Mount a 28 kg milling spindle on a robot's tool flange, with the spindle's axis square to the flange's. Datum: the centre of the flange face, x across, z along the spindle toward its tail.

On the flange side are six M10 threads on a 125 mm circle, the first 30° round from the x axis, a 10 mm dowel at x 62.5, and an 80 mm pilot bore. A steel centring ring fits that bore; its other end is 84.1 mm in diameter and 9 long, and belongs in your part.

The spindle's flat foot is 152 mm wide, from z -90 to +86, and has two 10 mm dowel holes at z ±36. Two rails clamp its edges, with M6 screws at x ±83 and z -87, -37, 13 and 63. A collar is screwed to your part's end face at z -112, with M6 at x 0 and ±60. Stay within x ±100 and z +300. A spare spindle must return to the same position. A few tens are needed each year.

For a few tens a year I mill it from 6061-T6 tooling plate, which comes flat and needs no pattern. The thickness, 26 mm, follows from the flange screws: their heads sink 11 mm, clear of the spindle's foot, and 15 mm is left to clamp.

The back has a recess, 84 mm wide and 9 deep, into which the steel ring is pressed. The ring centres the plate, and a dowel hole at x 62.5 fixes its angle. On the front, two 10 mm holes at z ±36 take the pins that bring a spare spindle back to its place. They lie over the recess, where the drill points of blind holes 15 mm deep would leave a skin of only 0.2 mm. So they run right through to the recess, 17 mm, and they are deburred before the ring is pressed in.

The plate is 180 mm wide, which leaves 4 mm outside the threads for the rail screws. Their M6 threads are 16 mm deep, as aluminium needs the length. The collar's three threads sit in the middle of the end face. Toward the tail the plate runs on to z +228. It weighs about 4 kg.

The model, in CadQuery:

```python
"""Spindle plate.

The solid lies flat: x across, y along the spindle toward its tail (the brief's z), z out from the flange face.
"""

import math
import cadquery as cq

LEAD_IN = 0.5  # chamfer on seats, spigots and shaft ends
MOUNT, MOUNT_SPAN = (180, 26), (-112, 228)  # width, thickness; from and to along the spindle


def drill(d, depth, thread=0, pitch=0):
    """A hole with a drill point, sunk against z from the origin. thread: tapped so deep."""
    r = (d - pitch) / 2
    mouth = [(d / 2, 0), (d / 2, -thread), (r, -thread)] if thread else [(r, 0)]
    point = r * math.tan(math.radians(20))
    profile = [(0, 0), *mouth, (r, -depth), (0, -depth - point)]
    return cq.Workplane("XZ").polyline(profile).close().revolve(360, (0, 0, 0), (0, 1, 0)).val()


MOUNT_DOWEL = drill(10, 14)
RAIL_SCREW = drill(6, 19, thread=16, pitch=1)
COLLAR_SCREW = drill(6, 21, thread=18, pitch=1)

plate = (
    cq.Workplane("XY", origin=(0, MOUNT_SPAN[0], 0))
    .box(MOUNT[0], MOUNT_SPAN[1] - MOUNT_SPAN[0], MOUNT[1], centered=(True, False, False))
    .edges("|Z")
    .fillet(3)
)

# recess in the flange face
plate = (
    plate.copyWorkplane(cq.Workplane("XY"))
    .circle(84 / 2)
    .cutBlind(9)
    .faces("<Z")
    .edges(cq.selectors.RadiusNthSelector(-1))
    .chamfer(LEAD_IN)
)

# mount screws and dowel
top = cq.Workplane("XY", origin=(0, 0, MOUNT[1]))
plate = plate.copyWorkplane(top).polarArray(125 / 2, 30, 360, 6).cboreHole(11, 18, 11)
plate = (
    plate.copyWorkplane(cq.Workplane("YX", origin=(62.5, 0, 0)))
    .pushPoints([(0, 0)])
    .cutEach(lambda loc: MOUNT_DOWEL.moved(loc), True)
)

# rail screws
plate = (
    plate.copyWorkplane(cq.Workplane("XY", origin=(0, -12, MOUNT[1])))
    .rarray(166, 50, 2, 4)
    .cutEach(lambda loc: RAIL_SCREW.moved(loc), True)
)

# collar screws
plate = (
    plate.copyWorkplane(cq.Workplane("XZ", origin=(0, MOUNT_SPAN[0], MOUNT[1] / 2)))
    .pushPoints([(-60, 0), (0, 0), (60, 0)])
    .cutEach(lambda loc: COLLAR_SCREW.moved(loc), True)
)

# spindle dowels
plate = plate.copyWorkplane(top).pushPoints([(0, -36), (0, 36)]).hole(10, 18)  # right through to the recess, 17 down

result = plate
```
